This fitting takes oil at 72 bar from a pump's valve body into a 4 mm steel tube, and also stops two moving parts inside the body.

All depths are from the port's flat face, which is 20 mm across and must admit a socket. Inward: a 10.4 mm sealing land over 2.5 mm for an 8 × 1.5 mm O-ring, M10 × 1 threaded to 10.5 mm, floor at 12 mm. A 7 mm bore goes on from there, with a spool that must be stopped when its front is 12 mm deep. A 4 mm ball then sits on the spool's 3 mm seat and must lift by 1 mm. Its stop is a press-in piece, 5.03 × 5 mm, with 0.3 mm chamfers and a 2.8 mm rim; it also seats the ball's spring.

Outward, the tube is held by an olive and an M8 × 1 nut, and runs straight until 26 mm from the face. 1,500 a year.

Everything lies on one axis, so the union is turned from 14 mm hexagon bar in free-cutting steel, drilled from both ends and zinc plated.

The M10 × 1 stud is 9.5 mm long, with the O-ring in its relief. Beyond it a nose of 6.6 mm diameter reaches to exactly 12 mm and stops the spool at the mouth of the 7 mm bore.

The nose is bored and reamed to 5 mm. The press-in stop goes to the end of the reamed length, 8.75 mm in, which gives the ball its 1 mm of lift. The step there is only 0.1 mm a side, and a stop pushed hard against it would slip in by its chamfer and add 0.19 mm of lift. So a punch with a shoulder, which lands on the end of the nose, presses the stop's rim to 3.75 mm in.

The outer end is a standard port for 4 mm tube: M8 × 1, a 60° cone for the olive, and a 4.1 mm hole that stops the tube 12.5 mm in. The hexagon is 14 mm high, which holds this port and leaves straight tube for the nut to back off. A 2.5 mm hole joins the two ends.

CAD program (build123d, mm):

```python
"""Outlet union."""

from math import radians, sqrt, tan
from build123d import *

M8 = (8, 1)
M10 = (10, 1)
RELIEF = 1.5
SPIGOT_L = 8
GLAND_W = 2.2
PORT_FACE = 15.5
UNION_STUD = 9.5
SPOOL_D = 7
SPOOL_LAND = 7.5
SPOOL_TRAVEL = 4
SPOOL_TAIL = 3
SPOOL_BACK = 11
BALL_D, SEAT_D, BALL_ROOM, LIFT = 4, 3, 5, 1
STOP_L = 5
STOP_POCKET = (2.8, 4)
REAM_STOCK, REAM_SHORT = 0.2, 0.6  # a blind bore is reamed short of its drilled floor
UNION_AF, UNION_H, OIL_HOLE = 14, 14, 2.5
TUBE_HOLE, TUBE_TAPPED, TUBE_DRILLED, TUBE_STOP, TUBE_CONE = 4.1, 7, 8.5, 12.5, 60  # M8x1 port for 4 mm tube, DIN 3854


def ball_rise(ball, hole):
    """Height of a ball's centre over the edge of the hole that it rests in."""
    return sqrt(ball**2 - hole**2) / 2


STOP_BACK = LIFT + ball_rise(BALL_D, STOP_POCKET[0]) + STOP_L
SPOOL_FRONT_Z = SPOOL_TAIL + SPOOL_LAND - SPOOL_BACK - PORT_FACE
UNION_NOSE = (SPOOL_D - 0.4, SPOOL_FRONT_Z + SPOOL_TRAVEL)  # the spool's forward stop
DELIVERY_BALL_Z = SPOOL_FRONT_Z + ball_rise(BALL_D, SEAT_D)
DELIVERY_FLOOR = DELIVERY_BALL_Z + SPOOL_TRAVEL + STOP_BACK + REAM_SHORT
DOWN = (Align.CENTER, Align.CENTER, Align.MAX)


def turned(*corners):
    """Half section about Z from (diameter, z) corners."""
    with BuildSketch(Plane.XZ) as section:
        with BuildLine():
            Polyline([(d / 2, z) for d, z in corners], close=True)
        make_face()
    return section.sketch


def hexagon(flats, z=0):
    with BuildSketch(Plane.XY.offset(z)) as section:
        RegularPolygon(flats / 2, 6, major_radius=False)
    return section.sketch


def corner_break(flats):
    """A hexagon's corners turned off at 30 degrees: face diameter, corner diameter, height."""
    return 0.98 * flats, 1.16 * flats, 0.09 * flats * tan(radians(30))


def hex_head(flats, z0, z1):
    face, across, rise = corner_break(flats)
    with BuildPart() as head:
        revolve(turned((0, z0), (face, z0), (across, z0 + rise), (across, z1 - rise), (face, z1), (0, z1)))
        extrude(hexagon(flats, z0), z1 - z0, mode=Mode.INTERSECT)
    return head.part


def root(thread):
    return thread[0] - 1.4 * thread[1]


def stud(thread, shoulder, tip, relief=RELIEF, neck=None):
    """Corners of an outside thread from its shoulder to its chamfered tip, with a relief groove."""
    d, way, lead = thread[0], 1 if tip > shoulder else -1, 0.7 * thread[1]
    neck, start = neck or root(thread), shoulder + way * relief
    groove = [(neck, shoulder), (neck, start)] if relief else []
    return [*groove, (d, start), (d, tip - way * lead), (root(thread), tip)]


def spigot(thread, shoulder, way, length=SPIGOT_L):
    """A thread whose relief holds an O-ring."""
    return stud(thread, shoulder, shoulder + way * length, GLAND_W, thread[0] - 2)


def tapped(d, core, deep, core_deep, point=118):
    """Cutter for a blind tapped hole, down from z = 0."""
    tip = core_deep + core / 2 / tan(radians(point / 2))
    with BuildPart() as hole:
        revolve(turned((0, 0), (d, 0), (d, -deep), (core, -deep), (core, -core_deep), (0, -tip)))
    return hole.part


def reamed(d, deep):
    """Cutter for a blind reamed bore with a flat floor, down from z = 0."""
    with BuildPart() as bore:
        Cylinder((d - REAM_STOCK) / 2, deep, align=DOWN)
        Cylinder(d / 2, deep - REAM_SHORT, align=DOWN)
    return bore.part


def tube_port():
    with BuildPart() as port:
        add(tapped(M8[0], M8[0] - M8[1], TUBE_TAPPED, TUBE_DRILLED, TUBE_CONE))
        Cylinder(TUBE_HOLE / 2, TUBE_STOP, align=DOWN)
    return port.part


nose_d, nose_z = UNION_NOSE
with BuildPart() as union:
    add(hex_head(UNION_AF, 0, UNION_H))
    revolve(turned((0, 0), *spigot(M10, 0, -1, UNION_STUD), (nose_d, -UNION_STUD), UNION_NOSE, (0, nose_z)))
    with Locations((0, 0, UNION_H)):
        add(tube_port(), mode=Mode.SUBTRACT)
        Hole(OIL_HOLE / 2)
    with Locations(Pos(Z=nose_z) * Rot(X=180)):
        add(reamed(BALL_ROOM, DELIVERY_FLOOR - nose_z), mode=Mode.SUBTRACT)

result = union.part
```
